A thin-walled steel silencer has to seal against the side of a small two-stroke's cylinder and hang from it. This is the plate between them, two per engine, 200 a year. From the centre of the exhaust port, with x towards the cylinder's head, the port is 14 mm along x and 34 mm high with 5 mm corners. The cylinder has M5 threads at x −13, ±20 mm high. A flat graphite gasket, 1 mm thick, lies between. The silencer is a 45 mm square tube with 1 mm walls, its middle at x −9. Tubes of 13 mm outside and 10 mm bore run through it to let the screws in from behind. It weighs about 0.3 kg, and exhaust heat and engine vibration act on the joint all day.

The silencer's own 1 mm wall would bow between two screws 48 mm apart and let the gasket blow. A 5 mm plate is there to spread their pull round the port, and it also carries the silencer's weight.

The screws stand above and below the port, at x 0, ±24 mm high. At the cylinder's present threads both would stand 13 mm to one side of the port's centre, and the port's edge is only 7 mm from it. Even a rigid plate would then press the gasket at the port's edge toward the head with only about a fifth of the mean pressure, and at the plate's own edge not at all, so hot gas could blow out there. From x 0, a rigid plate presses it round the port with 1 to 1.9 times the mean, and the pressure fades to nothing only at the plate's far edge, 15 mm from the port.

So I ask the cylinder's designer to move the threads to x 0, ±24 mm high, which leaves 1.75 mm of metal between them and the holes for the head's screws. I ask the silencer's designer to move the tubes with them and make them 12 mm outside, to clear the port by 1 mm. The gasket needs the plate's new holes and its height of 62 mm. The plate fits only together with these changes.

It is S235, so that it welds to the can without trouble, and it is painted with it. The shape is flat, so it is cut by laser.

The port is cut to the same 14 x 34 mm as the cylinder's, so no step stands in the gas. The plate is 33.5 x 62 mm. That lies within the silencer's flat wall, where it can be welded all round, and still reaches past the 12 mm screw tubes. On one of the two silencers it stops 1 mm short of the wall's upper end, so there the bead takes in the can's end plate too. The screw holes are 5.5 mm, so the heads drop through the tubes and bear on the plate itself.

CAD program (build123d, mm):

```python
"""Exhaust flange, drawn flat. x counts from the crankshaft's axis, so the port's centre lies at x = 77; y is the height, and z = 0 is the gasket's face."""

import math
from build123d import *

PORT = (14, 34, 5)
PORT_X = 77
SILENCER_BOLT = (PORT_X, 24)                      # in line with the port, so that the gasket is pressed on both sides of it
FLANGE_X = (55, 88.5)
FLANGE_H = 62
FLANGE_T = 5
CLEAR = {3: 3.4, 4: 4.5, 5: 5.5, 6: 6.6, 8: 8.5}
Z = Vector(0, 0, 1)
CUT = Mode.SUBTRACT


def bent(points, radii, closed=False):
    """A wire through points, with its corners rounded."""
    points, ends, arcs = [Vector(p) for p in points], [], []
    for k, (p, r) in enumerate(zip(points, radii)):
        if not r:
            ends.append((p, p))
            continue
        u, v = (points[k - 1] - p).normalized(), (points[(k + 1) % len(points)] - p).normalized()
        half = math.acos(u.dot(v)) / 2
        ends.append((p + u * (r / math.tan(half)), p + v * (r / math.tan(half))))
        arcs.append(Edge.make_three_point_arc(ends[-1][0], p + (u + v).normalized() * (r / math.sin(half) - r), ends[-1][1]))
    lines = [Edge.make_line(a[1], b[0]) for a, b in zip(ends, ends[1:] + ends[:1] * closed) if (a[1] - b[0]).length > 1e-5]
    return Wire.combine(lines + arcs)[0]


def outline(points):
    """A face from corners (x, y) or (x, y, radius)."""
    return Face(bent([p[:2] for p in points], [p[2] if len(p) > 2 else 0 for p in points], closed=True))


def prism(shape, a, b, plane=Plane.XY, mode=Mode.ADD):
    """Extrudes corners or a sketch from a to b along the plane's normal."""
    extrude(plane.offset(a) * (outline(shape) if isinstance(shape, list) else shape), b - a, dir=plane.z_dir, mode=mode)


def rectangle(x0, x1, y0, y1, r=0):
    return [(x0, y0, r), (x1, y0, r), (x1, y1, r), (x0, y1, r)]


def block(x0, x1, y0, y1, z0, z1, r=0, plane=Plane.XY, mode=Mode.ADD):
    prism(rectangle(x0, x1, y0, y1, r), z0, z1, plane, mode)


def rods(points, along, d, length, mode=Mode.ADD):
    with Locations(*[Plane(p, z_dir=along) for p in points]):
        Cylinder(d / 2, length, align=(Align.CENTER, Align.CENTER, Align.MIN), mode=mode)


def holes(points, along, d, depth):
    rods(points, along, d, depth, CUT)


def exhaust_port(x=PORT_X, z=0):
    w, h, r = PORT
    return rectangle(x - w / 2, x + w / 2, z - h / 2, z + h / 2, r)


thickness = FLANGE_T

with BuildPart() as p:
    block(*FLANGE_X, -FLANGE_H / 2, FLANGE_H / 2, 0, thickness, 5)
    prism(exhaust_port(), 0, thickness, mode=CUT)
    holes([(SILENCER_BOLT[0], s * SILENCER_BOLT[1], 0) for s in (-1, 1)], Z, CLEAR[5], thickness)

result = p.part
```
